Air is blown lengthwise through a finned aluminium heat sink that hangs under a machine, and the fins' open tips need closing so that it doesn't escape halfway. The sink is 300 mm long and 164 mm wide. All its fins end at one level, and the two outer ones, 11 mm thick and centred 76.5 mm from the middle, have M3 threads 7 mm deep at the middle and 125 mm to each side of it. A sheet wall stands 2 mm from one long side. The fans' pressure is slight, but soil splashes up from below. The machine needs 40 covers a year.

The fin tips support the cover across its whole width, so it only has to stay flat and take splashes. A 2 mm sheet of 5052 does that. It is laser-cut and left bare, and the same metal as the sink avoids corrosion between the two in wet soil.

It is as long as the sink, so both ends of the air channels stay open. At 166 mm it stands 1 mm over each long side, which still clears the sheet wall by 1 mm.

Six 3.4 mm holes match the threads in the outer fins. An M3 × 8 screw passes through 2 mm of sheet and reaches 6 mm into a thread of 7 mm, so it can't bottom. The corners are rounded to 3 mm for the hands that clean the fins.

The model, in FreeCAD:

```python
"""Sink cover."""

import FreeCAD as App
import Part
from FreeCAD import Vector

CLEAR = {3: 3.4, 4: 4.5, 5: 5.5, 6: 6.6, 8: 9, 10: 11, 12: 13.5, 16: 17.5, 20: 22}  # clearance holes, ISO 273
SINK_W = 164
SINK_L = 300
SINK_COVER_T = 2
SINK_COVER_SCREWS = [(x, y) for x in (-125, 0, 125) for y in (-76.5, 76.5)]

width, height, radius = SINK_L, SINK_W + 2, 3

cover = Part.makeBox(width, height, SINK_COVER_T, Vector(-width / 2, -height / 2, 0))
corners = [
    e for e in cover.Edges
    if abs(e.Vertexes[0].X - e.Vertexes[-1].X) < 1e-6 and abs(e.Vertexes[0].Y - e.Vertexes[-1].Y) < 1e-6
]
cover = cover.makeFillet(radius, corners)

holes = [Part.makeCylinder(CLEAR[3] / 2, SINK_COVER_T + 2, Vector(x, y, -1)) for x, y in SINK_COVER_SCREWS]

result = cover.cut(Part.makeCompound(holes))
Part.show(result)
```
